- Main piece of a key clip with a fuel match: two opposed hooks, two gates, 2 mL tank. 200,000 a year.
- Datum: centre; X across, Y to the filler, Z front. Gates repeat after half a turn about Z.
- Gate pivot at X 12.7, Y 16.2: 1.5 mm pin with 2.1 mm heads. The 4.6 mm heel reaches 2.4 mm behind and below it, and swings 32° inward.
- A 1.5 mm round-ended plunger pushes at X 12, Y 13.
- The shut gate's tip steps from (33.6, 4.7) to (36.2, 1.5), grooved to 1 mm radius.
- Stopper: 7.6 mm collar at Y 19.5, 5 x 1 O-ring beneath, M6 x 1 from 3 to 9 mm below.
- Oval plug, 16.4 x 7.8 mm, at Y -19.7.
- Sparking strip, 3 x 2 x 24 mm, along Y, behind.
- Loads: 100 N hook to hook; 260 N on a pivot; 1 bar.

One piece has to be hook, hinge and pressure-tight tank, so I cast it in zinc, parted in the plane of the S. Slides form the tank, the port and the two gate slots. Port and pivots are then machined, and the body is plated in satin nickel.

The body is 10.8 mm thick over the tank and thins toward the hook ends, where less metal is needed. Each slot is 4.8 mm wide between cheeks of about 1.2 mm. Its sloping floor stops the open gate and holds the plunger's socket. A bead of 0.9 mm radius under the nose centres the shut tip.

The tank opens downward, with a 45° shoulder that stops and centres the plug. Four nibs of the rim are staked over it. Two pockets core out the thick metal beside the port. A 60° cone with a 7.2 mm mouth takes the 7 mm O-ring.

The strip's groove is blind and leaves 0.85 mm to the tank. Flanges beside it stand 0.4 mm above the strip and guard it.

The part in FreeCAD (millimetres):

```python
"""Body. As staked: a punch pushes four nibs of the seat's rim over the plug."""

import FreeCAD as App
import Part
from FreeCAD import Vector
from math import cos, hypot, radians, sin, tan

TOP = 20.3
HOOK_OUTSIDE = [(9.5, -TOP), (16, -24.2), (23, -25), (34.3, -21.8), (41, -17), (43.6, -10), (41, -1.2), (34.2, 7.4)]
HOOK_INSIDE = [(30.8, 3.8), (36.4, -2.4), (38.7, -9), (35.4, -16), (24.5, -19), (13, -13.8)]
PANEL_EDGE = [(8.2, -4.5), (7.9, 3.5), (8.4, 10.5), (7.5, 16), (5.2, TOP)]
CROWN = [(0, 5.4), (4, 5), (8, 4.1), (14, 3.1), (24, 2.5), (34, 2.3), (45, 2.2)]  # x, half thickness
EDGE_R, ROOT_R = 1.2, 2
WING_EDGE = [(9.1, -8.2), (11.1, 4), (15.4, 17.8)]
WING_TOP = [(9.5, 19.7), (4.5, TOP)]
WING_HALF, WING_R = 3.6, 0.6
WING_BLEND = [(8.5, WING_HALF), (4.4, 4.6)]  # the wing's face rises toward the port
DRAFT = 1.5
SLIDE_DRAFT = 1
PIVOT, GATE_LEAN, GATE_SWING = (12.7, 16.2), 20, 32
GATE_W = 5
GATE_T = 4.6
LAP, LAP_GAP = [(34.8, 7.6), (33.6, 4.7), (36.2, 1.5), (34.7, -1.4)], 0.4  # stepped joint, outside to inside
PIN_RECESS_D = 2.4
PIN_SEAT = WING_HALF - 0.25
HEEL_BACK = 2.4
HEEL_UNDER = 2.4
HEEL_GAP = 0.2
SLOT_W = GATE_T + 0.2
PIN_HOLE, PIN_PLAY = 1.6, 0.1
PIN_D = PIN_HOLE - PIN_PLAY  # it fills the holes of the cheeks, and only the gate turns on it
BEAD_R, BEAD_H = 0.9, 0.6
SLIT_W = 1.8
SOCKET, SOCKET_D, SOCKET_FLARE = (12, 13), 1.7, 28
SEAT_W, SEAT_T, SEAT_DEPTH, SHOULDER, CORE_R = 16.6, 8, 1.7, 0.3, 0.5
SEAT = [(SEAT_DEPTH, DRAFT), (SHOULDER, 45)]  # the shoulder stops and centres the plug
POCKET_AT, POCKET_W, POCKET_T, POCKET_H, POCKET_DRAFT = 5, 1.9, 3.6, 5.5, 2.5
PLUG_SUNK = 0.6
STAKE_D, STAKE_PITCH = 1.2, (4.5, 7.7)
FLINT_W, FLINT_T, FLINT_L, FLINT_R, FLINT_FLOOR, GLUE_SIDE, GLUE_END = 3, 2, 24, 0.5, 4.4, 0.15, 0.3
GUARD_W, GUARD_L, GUARD_TOP, GUARD_R, GUARD_DRAFT = 6, 28, 6.8, 0.5, 10
CHANNEL_W, CHANNEL_L, CHANNEL_FLOOR, RUN_OUT, GROOVE_R = 3.6, 25.5, 4.9, 10, 0.4
RECESS_D = 9
COLLAR_H = 0.8
THREAD_D = 6
THREAD_START = -3
THREAD_END = THREAD_START - THREAD_D
CONE_D, CONE_ANGLE, PORT_BORE = 7.2, 60, 6.25
TANK_ROOF = 2 * TOP - COLLAR_H + THREAD_END
TANK_L = TANK_ROOF - SEAT_DEPTH - SHOULDER
THROUGH, BLOCK_H = 60, 6
PORT = TOP - COLLAR_H


def both_ends(part):
    """The part and its copy, half a turn round."""
    return part.fuse(part.rotated(Vector(0, 0, 0), Vector(0, 0, 1), 180))


def above(x, z):
    """A point on the plane above the part, from which profiles run down through it."""
    return Vector(x, THROUGH / 2, z)


def prism(points, along):
    """A prism on the polygon through the points."""
    return Part.Face(Part.makePolygon([*points, points[0]])).extrude(along)


def short_arc(start, end, centre):
    """The short way round the centre from start to end."""
    radius = (start - centre).Length
    middle = centre + (start + end - centre * 2).normalize() * radius
    return Part.Arc(start, middle, end).toShape()


def spline(points):
    """A spline through the points, and its parameter (0 to 1) at each of them."""
    along = [0.0]
    for a, b in zip(points, points[1:]):
        along.append(along[-1] + (b - a).Length)
    along = [length / along[-1] for length in along]
    curve = Part.BSplineCurve()
    curve.interpolate(Points=points, Parameters=along)
    return curve.toShape(), along


def s_outline(z):
    """Panel and both hooks at height z, drawn in by the draft."""
    def drawn_in(points):
        curve, along = spline([Vector(x, y, 0) for x, y in points])
        inset = z * tan(radians(DRAFT))
        tangents = [curve.tangentAt(u) for u in along]
        return [Vector(x - t.y * inset, y + t.x * inset, z) for (x, y), t in zip(points, tangents)]

    def right_of(direction):
        return Vector(direction.y, -direction.x, 0)

    outside, inside = drawn_in(HOOK_OUTSIDE), drawn_in(HOOK_INSIDE + PANEL_EDGE)
    hook, along = spline(outside)
    root = outside[0]
    end_line = (root - Vector(-inside[-1].x, -inside[-1].y, z)).normalize()
    below = right_of(end_line)

    def root_centre(u):
        """Centre of the root's arc if it touches the hook at u."""
        return hook.valueAt(u) + right_of(hook.tangentAt(u)) * ROOT_R

    # The root's arc touches both the hook and the panel's end line
    low, high = 0.0, along[1]
    for _ in range(50):
        touch = (low + high) / 2
        if (root_centre(touch) - root).dot(below) < ROOT_R:
            low = touch
        else:
            high = touch
    centre = root_centre(touch)
    arc_start = centre - below * ROOT_R
    arc_end = hook.valueAt(touch)

    half = [
        short_arc(arc_start, arc_end, centre),
        hook.Curve.toShape(touch, 1.0),
        Part.makeLine(outside[-1], inside[0]),
        spline(inside)[0],
        Part.makeLine(inside[-1], Vector(-arc_start.x, -arc_start.y, z)),
    ]
    other_half = [edge.rotated(Vector(0, 0, 0), Vector(0, 0, 1), 180) for edge in half]
    return Part.Wire(half + other_half)


def s_front():
    """Front half of the S: one crowned face runs from the panel into both hooks."""
    points = [above(-x, z) for x, z in CROWN[:0:-1]] + [above(x, z) for x, z in CROWN]
    base = Part.makePolygon([points[-1], above(THROUGH, -1), above(-THROUGH, -1), points[0]])
    crown = Part.Face(Part.Wire([spline(points)[0], *base.Edges])).extrude(Vector(0, -THROUGH, 0))
    front = Part.makeLoft([s_outline(0), s_outline(BLOCK_H)], True, True).common(crown)

    nose_x, nose_y = ((a + b) / 2 for a, b in zip(HOOK_OUTSIDE[-1], HOOK_INSIDE[0]))
    crowned_face = max(front.Faces, key=lambda f: f.CenterOfMass.z)
    edges = [
        e for e in crowned_face.Edges
        if hypot(abs(e.CenterOfMass.x) - nose_x, abs(e.CenterOfMass.y) - nose_y) > 2  # all but the noses
    ]
    return front.makeFillet(EDGE_R, edges)


def wing_front():
    """Front half of the wing that carries a gate."""
    start, end = (above(x, z) for x, z in WING_BLEND)
    rise = end.z - start.z
    blend_r = (end - start).Length ** 2 / (2 * rise)
    rest = Part.makePolygon([end, above(0, -1), above(THROUGH, -1), above(THROUGH, WING_HALF), start])
    blend = short_arc(start, end, start + Vector(0, 0, blend_r))
    face = Part.Face(Part.Wire([blend, *rest.Edges])).extrude(Vector(0, -THROUGH, 0))

    # The hollow edge and the bulging top are cones, the two sides inside the panel are planes
    inset = BLOCK_H * tan(radians(DRAFT))
    edge = Part.Circle(*[Vector(x, y, 0) for x, y in WING_EDGE])
    top = Part.Circle(*[Vector(x, y, 0) for x, y in [WING_EDGE[-1], *WING_TOP]])
    corner = Vector(WING_TOP[-1][0], WING_EDGE[0][1], 0)
    wing = (
        Part.makePlane(THROUGH / 2, THROUGH / 2, corner)
        .extrude(Vector(inset, inset, BLOCK_H))
        .common(Part.makeCone(top.Radius, top.Radius - inset, BLOCK_H, top.Center))
        .cut(Part.makeCone(edge.Radius, edge.Radius + inset, BLOCK_H, edge.Center))
        .common(face)
    )
    edges = [
        e for f in wing.Faces if isinstance(f.Surface, Part.Cone)
        for e in f.Edges if e.CenterOfMass.z > PIN_SEAT
    ]
    recess = Part.makeCylinder(PIN_RECESS_D / 2, BLOCK_H, Vector(*PIVOT, PIN_SEAT))
    return wing.makeFillet(WING_R, edges).cut(recess)


def past_lap(reach=8):
    """What lies on the gate's side of the stepped joint, with the end gap."""
    lap = [Vector(x, y, 0) for x, y in LAP]
    along = (lap[2] - lap[1]).normalize()
    across = Vector(-along.y, along.x, 0)
    steps = [p + along * (LAP_GAP / 2) for p in lap]
    far = along * -reach
    floor = Vector(0, 0, -BLOCK_H / 2)
    outline = [*steps, steps[-1] + far, steps[0] + far]
    past = prism([p + floor for p in outline], Vector(0, 0, BLOCK_H))
    start = steps[1] + along * (LAP_GAP / 2) + across * (BEAD_R - BEAD_H)
    return past.cut(Part.makeCylinder(BEAD_R, reach, start, along))


def gate_slot(reach=17):
    """Room between two cheeks. The open gate lies on its sloping floor, which also holds the plunger's socket."""
    slope = radians(GATE_LEAN + GATE_SWING)
    knee, foot = (
        (x, PIVOT[1] - HEEL_UNDER / cos(slope) - (x - PIVOT[0]) * tan(slope))
        for x in (PIVOT[0] - HEEL_BACK - HEEL_GAP, WING_EDGE[-1][0])
    )

    def wedge(width):
        """A slide of this width at the knee, wider toward the outside by the draft."""
        near = width / 2
        far = near + (reach - knee[0]) * tan(radians(SLIDE_DRAFT))
        outline = [above(knee[0], -near), above(reach, -far), above(reach, far), above(knee[0], near)]
        return prism(outline, Vector(0, -THROUGH, 0))

    outline = [knee, foot, (reach, foot[1]), (reach, TOP), (knee[0], TOP)]
    room = prism([Vector(x, y, -BLOCK_H / 2) for x, y in outline], Vector(0, 0, BLOCK_H))

    flare = radians(SOCKET_FLARE)
    x, y = -SOCKET_D / 2 * sin(flare), SOCKET_D / 2 * cos(flare)
    mouth_x, mouth_y = x + GATE_W * cos(flare), y + GATE_W * sin(flare)
    centre = Vector(*SOCKET, -BLOCK_H / 2)
    start, end = centre + Vector(x, y, 0), centre + Vector(x, -y, 0)
    back = Part.Arc(start, centre + Vector(-SOCKET_D / 2, 0, 0), end).toShape()
    mouth = Part.makePolygon([
        end,
        centre + Vector(mouth_x, -mouth_y, 0),
        centre + Vector(mouth_x, mouth_y, 0),
        start,
    ])
    socket = Part.Face(Part.Wire([back, *mouth.Edges])).extrude(Vector(0, 0, BLOCK_H))
    return wedge(SLOT_W).common(room).fuse(wedge(SLIT_W).common(socket))


def oval(z, inset, *steps):
    """The seat's outline at height z, drawn in by inset and carried on in steps of (length, taper)."""
    sections = []
    for length, taper in (0, 0), *steps:
        z, inset = z + length, inset + length * tan(radians(taper))
        centre = Vector(0, z - TOP, 0)
        side = centre + Vector(SEAT_W / 2 - inset, 0, 0)
        back = centre + Vector(0, 0, inset - SEAT_T / 2)
        sections.append(Part.Wire([Part.Ellipse(side, back, centre).toShape()]))
    return Part.makeLoft(sections, True, True)


def round_top(part, radius):
    """The part with the edges of its topmost face rounded."""
    top = max(part.Faces, key=lambda f: f.CenterOfMass.y)
    return part.makeFillet(radius, top.Edges)


def tank_room(reach=1):
    """The tank, open at the bottom. Two pockets core out the thick metal beside the port."""
    def pocket_outline(height):
        r = POCKET_W / 2 - height * tan(radians(POCKET_DRAFT))
        y = TANK_ROOF - CORE_R - TOP + height
        z = (POCKET_T - POCKET_W) / 2
        return Part.Wire([
            Part.Arc(Vector(r, y, z), Vector(0, y, z + r), Vector(-r, y, z)).toShape(),
            Part.makeLine(Vector(-r, y, z), Vector(-r, y, -z)),
            Part.Arc(Vector(-r, y, -z), Vector(0, y, -z - r), Vector(r, y, -z)).toShape(),
            Part.makeLine(Vector(r, y, -z), Vector(r, y, z)),
        ])

    pocket = round_top(Part.makeLoft([pocket_outline(0), pocket_outline(POCKET_H)], True, True), CORE_R)
    tank = round_top(oval(-reach, 0, (reach, 0), *SEAT, (TANK_L, SLIDE_DRAFT)), CORE_R)
    for x in (POCKET_AT, -POCKET_AT):
        tank = tank.fuse(pocket.translated(Vector(x, 0, 0)))
    return tank


def flared_slab(width, length, corner_r, start, end, draft, edge_r):
    """A slab with round corners from height start to end, wider toward the end, its edges rounded at the start."""
    core = Part.makePlane(
        width - 2 * corner_r, length - 2 * corner_r, Vector(corner_r - width / 2, corner_r - length / 2, 0)
    )
    end_r = corner_r + abs(end - start) * tan(radians(draft))
    outlines = [
        core.makeOffset2D(r).Wires[0].translated(Vector(0, 0, z))
        for r, z in ((corner_r, start), (end_r, end))
    ]
    slab = Part.makeLoft(outlines, True, True)
    start_face = min(slab.Faces, key=lambda f: abs(f.CenterOfMass.z - start))
    return slab.makeFillet(edge_r, start_face.Edges)


def body_form():
    """The outside of the body, as the two die halves form it."""
    front = s_front().fuse(both_ends(wing_front()))
    body = front.fuse(front.mirror(Vector(0, 0, 0), Vector(0, 0, 1)))  # the back is like the front
    body = body.cut(both_ends(past_lap()))

    # Guard flanges, the flint's blind groove, and a channel that runs out up a ramp at each end
    guard = flared_slab(GUARD_W, GUARD_L, 2 * GUARD_R, -GUARD_TOP, -FLINT_FLOOR, GUARD_DRAFT, GUARD_R)
    groove = flared_slab(
        FLINT_W + 2 * GLUE_SIDE,
        FLINT_L + 2 * GLUE_END,
        FLINT_R,
        -FLINT_FLOOR,
        -FLINT_FLOOR - FLINT_T,
        DRAFT,
        GROOVE_R,
    )
    mouth_w = CHANNEL_W + 2 * FLINT_T * tan(radians(DRAFT))
    mouth_l = CHANNEL_L + 2 * FLINT_T / tan(radians(RUN_OUT))
    channel = Part.makeLoft(
        [
            Part.makePlane(w, l, Vector(-w / 2, -l / 2, z)).OuterWire
            for w, l, z in (
                (CHANNEL_W, CHANNEL_L, -CHANNEL_FLOOR),
                (mouth_w, mouth_l, -CHANNEL_FLOOR - FLINT_T),
            )
        ],
        True,
        True,
    )
    return body.fuse(guard).cut(groove).cut(channel)


def machined_body():
    pins = Part.makeCompound([
        Part.makeCylinder(PIN_D / 2, 2 * BLOCK_H, Vector(x, y, -BLOCK_H))
        for x, y in (PIVOT, (-PIVOT[0], -PIVOT[1]))
    ])
    cone_h = (CONE_D - PORT_BORE) / 2 / tan(radians(CONE_ANGLE / 2))
    profile = [
        (0, PORT + BLOCK_H),
        (RECESS_D / 2, PORT + BLOCK_H),
        (RECESS_D / 2, PORT),
        (CONE_D / 2, PORT),
        (PORT_BORE / 2, PORT - cone_h),
        (PORT_BORE / 2, PORT + THREAD_START),
        (THREAD_D / 2, PORT + THREAD_START),
        (THREAD_D / 2, PORT - TOP),
        (0, PORT - TOP),
        (0, PORT + BLOCK_H),
    ]
    port = Part.Face(Part.makePolygon([Vector(x, y, 0) for x, y in profile])).revolve(
        Vector(0, 0, 0), Vector(0, 1, 0), 360
    )
    return body_form().cut(tank_room()).cut(both_ends(gate_slot())).cut(pins).cut(port)


def stakes(depth):
    """Four discs, half as thick as the plug is sunk, at this depth in the rim."""
    x, z = STAKE_PITCH[0] / 2, STAKE_PITCH[1] / 2
    return Part.makeCompound([
        Part.makeCylinder(STAKE_D / 2, PLUG_SUNK / 2, Vector(i * x, depth - TOP, k * z), Vector(0, 1, 0))
        for i in (-1, 1)
        for k in (-1, 1)
    ])


result = machined_body().cut(stakes(0)).fuse(stakes(PLUG_SUNK / 2)).removeSplitter()
Part.show(result)
```
